- Needed: 20,000 a year, to close the encoder chamber at the back of a servo motor. Fitters remove it on site to exchange the encoder.
- Datum: the chamber's end face, z = 0, on the motor axis, outward positive.
- Chamber: round, 65 mm outside, bored to 61 mm for a depth of 5.5 mm.
- Four tapped M3 holes on a 69 mm circle, at 45° to the vertical, in small lugs.
- Inside, the encoder's leads loop up to z = 4 within 18 mm of the axis.
- Cable outlets next to it end at z = 17; the cover must not reach beyond them.
- No load but knocks in handling.
- Coolant splash and metal dust, IP65, up to about 100 °C.

A knock must not dent the cover onto the encoder, so I make it in metal: A380, pressure die-cast, with only the joint turned.

A 3 mm rim follows the chamber and its four lugs. From it a dome 55 mm across rises to z = 10, with a 2.5 mm top. The ceiling at 7.5 mm leaves 3.5 mm over the lead loop.

A spigot 60.94 mm across and 5 mm long centres the cover. Its groove is 1.15 mm deep for a 1.5 mm O-ring, squeezed by about a fifth. Sealing on the spigot means the rim seats metal to metal and four M3 screws are enough.

That O-ring also grips when the screws are out. Two notches under the rim, about 6 mm wide, 1.5 mm high and 1.5 mm deep, take a screwdriver. They stop short of the chamber's bore, so they do not open the seal.

The model, in CadQuery:

```python
"""Encoder cover."""

import math
import cadquery as cq

LENGTH = 185.5
COVER_AT = 175.5
STOCK = 0.4  # on the die castings' machined faces
GROOVE_W = 2
GROOVE_DEPTH = 1.15
M3_HOLE = 3.4
BARREL_D = 65
COVER_SEAT = 61
LUG_CIRCLE, LUG_R = 69, 3.4
COVER_RIM, COVER_WALL, COVER_SPIGOT, DOME_D = 3, 2.5, 5, 55
COVER_H = LENGTH - COVER_AT
PRY_W, PRY_H, PRY_FROM = 6, 1.5, 31.5  # notches under the rim, above and below


def polar(radius, angle):
    return radius * math.cos(math.radians(angle)), radius * math.sin(math.radians(angle))


def circle_of(diameter, count, start=0):
    return [polar(diameter / 2, start + k * 360 / count) for k in range(count)]


LUGS = circle_of(LUG_CIRCLE, 4, 45)


def polygon(points):
    """A sketch through corners (x, y) or (x, y, corner radius)."""
    if sum(a[0] * b[1] - a[1] * b[0] for a, b in zip(points, points[1:] + points[:1])) < 0:
        points = points[::-1]
    shape = cq.Sketch().polygon([p[:2] for p in points + points[:1]])
    for x, y, radius in (p for p in points if len(p) == 3):
        shape = shape.reset().vertices(cq.NearestToPointSelector((x, y, 0))).fillet(radius)
    return shape.reset()


def revolved(points):
    """A half section (radius, z) revolved about z."""
    return cq.Workplane("XZ").placeSketch(polygon(points)).revolve(360, (0, 0, 0), (0, 1, 0))


def ring_groove(radius, z, depth=GROOVE_DEPTH, width=GROOVE_W):
    """The corners of a ring's groove that starts at z in a spigot; with a negative depth, in a bore."""
    return [(radius, z), (radius - depth, z), (radius - depth, z + width), (radius, z + width)]


COVER_SPIGOT_R = (COVER_SEAT - 0.06) / 2
COVER_GROOVE_AT = -1.2 - GROOVE_W
COVER_JOINT = [(COVER_SPIGOT_R - 0.3, -COVER_SPIGOT), (COVER_SPIGOT_R, -COVER_SPIGOT + 0.8), (COVER_SPIGOT_R, 0, 0.4), (LUG_CIRCLE / 2 + LUG_R + 1, 0)]


def pry_notches():
    """A screwdriver in these lifts the cover, with its O-ring, out of the chamber's bore."""
    outline = cq.Sketch().rect(PRY_W + 0.4, PRY_W).vertices().fillet(1).reset()
    return (
        cq.Workplane("XY", origin=(0, PRY_FROM + PRY_W / 2, -STOCK))
        .placeSketch(outline)
        .extrude(PRY_H + STOCK, taper=5)
        .mirror("XZ", union=True)
    )


def cover_casting():
    rim = (
        cq.Sketch()
        .circle(BARREL_D / 2 + 0.5)
        .push(LUGS)
        .circle(LUG_R + 0.3)
        .reset()
        .clean()
        .vertices()
        .filter(lambda v: abs(math.hypot(v.X, v.Y) - BARREL_D / 2 - 0.5) < 0.01 and abs(v.Y) > 1)
        .fillet(1.5)
        .reset()
    )
    cover = (
        cq.Workplane("XY", origin=(0, 0, -STOCK))
        .placeSketch(rim)
        .extrude(COVER_RIM + STOCK, taper=3)
        .faces(">Z")
        .edges()
        .fillet(0.8)
    )
    inner = DOME_D / 2 - COVER_WALL
    cover = cover.union(revolved([
        (0, COVER_H), (DOME_D / 2 - 1, COVER_H, 4), (DOME_D / 2, COVER_RIM, 1), (DOME_D / 2 + 2, COVER_RIM), (COVER_SPIGOT_R + 2 * STOCK, -STOCK),
        (COVER_SPIGOT_R + STOCK, -COVER_SPIGOT - STOCK), (0, -COVER_SPIGOT - STOCK)]))
    cover = cover.cut(revolved([
        (0, COVER_H - COVER_WALL), (inner - 0.7, COVER_H - COVER_WALL, 2), (inner + 1.6, -COVER_SPIGOT - STOCK), (0, -COVER_SPIGOT - STOCK)]))
    for x, y in LUGS:
        cover = cover.cut(cq.Workplane(obj=cq.Solid.makeCone(M3_HOLE / 2 + 0.35, M3_HOLE / 2, COVER_RIM + STOCK, pnt=cq.Vector(x, y, -STOCK))))
    return cover.cut(pry_notches())


out = -COVER_SPIGOT - 1
cover = (
    cover_casting()
    .cut(revolved([(0, out), (0, -COVER_SPIGOT), *COVER_JOINT, (COVER_JOINT[-1][0], out)]))
    .cut(revolved(ring_groove(COVER_SPIGOT_R, COVER_GROOVE_AT)))
)

result = cover
```
